Each coil of our oil transformer has an outer winding of aluminium strip, 160 mm wide and 0.7 mm thick. I need the conductor that brings current to the strip's starting edge.

Heights count from the coil's middle. The strip runs from -80 to +80, and the current should enter over its full width. The conductor stands in the oil duct just inside the winding. That duct is 6 mm deep, and oil must still pass. Above the coil, an aluminium lead from the inner winding comes over and turns up; its flat end is 20 mm wide, stands from 110 to 125, and will be permanently joined to yours face to face. Current is 83.3 A continuous, in hot oil. There's no access once the coil is wound. Three coils a transformer, 3,000 pieces a year.

Both joints are permanent and both neighbours are aluminium, so this is a plain bar of aluminium 1350, TIG-welded at each. A bolted or mixed-metal joint has no place where nobody can reach it again.

The bar is 205 mm long, from the strip's lower edge at -80 to the top of the other lead at 125. It therefore lies along the whole width of the strip. It is 20 mm wide, to match the lead it meets, and 3 mm thick. That takes half of the 6 mm duct and leaves the other half to the oil. The current density is 83.3 / (20 × 3) = 1.4 A/mm².

The other lead makes the bends, so this one stays straight. It is laser-cut from sheet and left bare, because any plating would get into the welds.

CAD program (build123d, mm):

```python
"""Outer start lead."""

from math import radians, sin, tan
from build123d import *

LV_STRIP = (160, 0.7)
CORE_BUILD = 30
CORE_STRIP = 140
PACKER_T = 4
DUCT = 6
FORMER_T = 2
LV_BUILD = 15
BARRIER_T = 4
HV_BUILD = 46
LEAD_W = 20
LEAD_T = 3
SERIES_TOP = 125
FORMER = (CORE_BUILD + 1, CORE_STRIP / 2 + PACKER_T, FORMER_T)


def over(layer, build, duct=0):
    return layer[0] + layer[2], layer[1] + layer[2] + duct, build


INNER_LV = over(FORMER, LV_BUILD, DUCT)
INNER_BARRIER = over(INNER_LV, BARRIER_T, DUCT)
HV_LAYER = over(INNER_BARRIER, HV_BUILD)
OUTER_BARRIER = over(HV_LAYER, BARRIER_T)
OUTER_LV = over(OUTER_BARRIER, LV_BUILD, DUCT)


def outline(points, plane=Plane.XY):
    """A closed outline through (u, v) or (u, v, corner radius)."""
    corners = []
    for before, point, after in zip([points[-1], *points], points, [*points[1:], points[0]]):
        here = Vector(point[:2])
        back, on = (Vector(before[:2]) - here).normalized(), (Vector(after[:2]) - here).normalized()
        radius, half = (point[2] if len(point) > 2 else 0), radians(back.get_angle(on)) / 2
        crown = here + (back + on).normalized() * (radius / sin(half) - radius) if radius else None
        corners.append((here + back * (radius / tan(half)), crown, here + on * (radius / tan(half))))
    with BuildSketch(plane) as sketch:
        with BuildLine():
            for (start, crown, end), following in zip(corners, [*corners[1:], corners[0]]):
                if crown is not None:
                    ThreePointArc(start, crown, end)
                if (following[0] - end).length > 1e-6:
                    Line(end, following[0])
        make_face()
    return sketch.sketch


def strip(points, thick, plane=Plane.XY):
    """The section of bent sheet along a middle line through (u, v) or (u, v, middle radius); bends are one thickness inside unless given."""
    spots = [Vector(p[:2]) for p in points]
    normals = [(b - a).normalized().rotate(Axis.Z, 90) for a, b in zip(spots, spots[1:])]
    sides = {1: [], -1: []}
    for point, spot, first, second in zip(points, spots, [normals[0], *normals], [*normals, normals[-1]]):
        turn = first.cross(second).Z
        radius = point[2] if len(point) > 2 else 1.5 * thick
        for side, edge in sides.items():
            at = spot + (first + second) * (side * thick / 2 / (1 + first.dot(second)))
            edge.append((at.X, at.Y, radius - side * thick / 2 * (1 if turn > 0 else -1) if abs(turn) > 1e-9 else 0))
    return outline(sides[1] + sides[-1][::-1], plane)


y = LEAD_T / 2 - OUTER_LV[1]
with BuildPart() as lead:
    extrude(strip([(y, -LV_STRIP[0] / 2), (y, SERIES_TOP)], LEAD_T, Plane.YZ), LEAD_W / 2, both=True)

result = lead.part
```
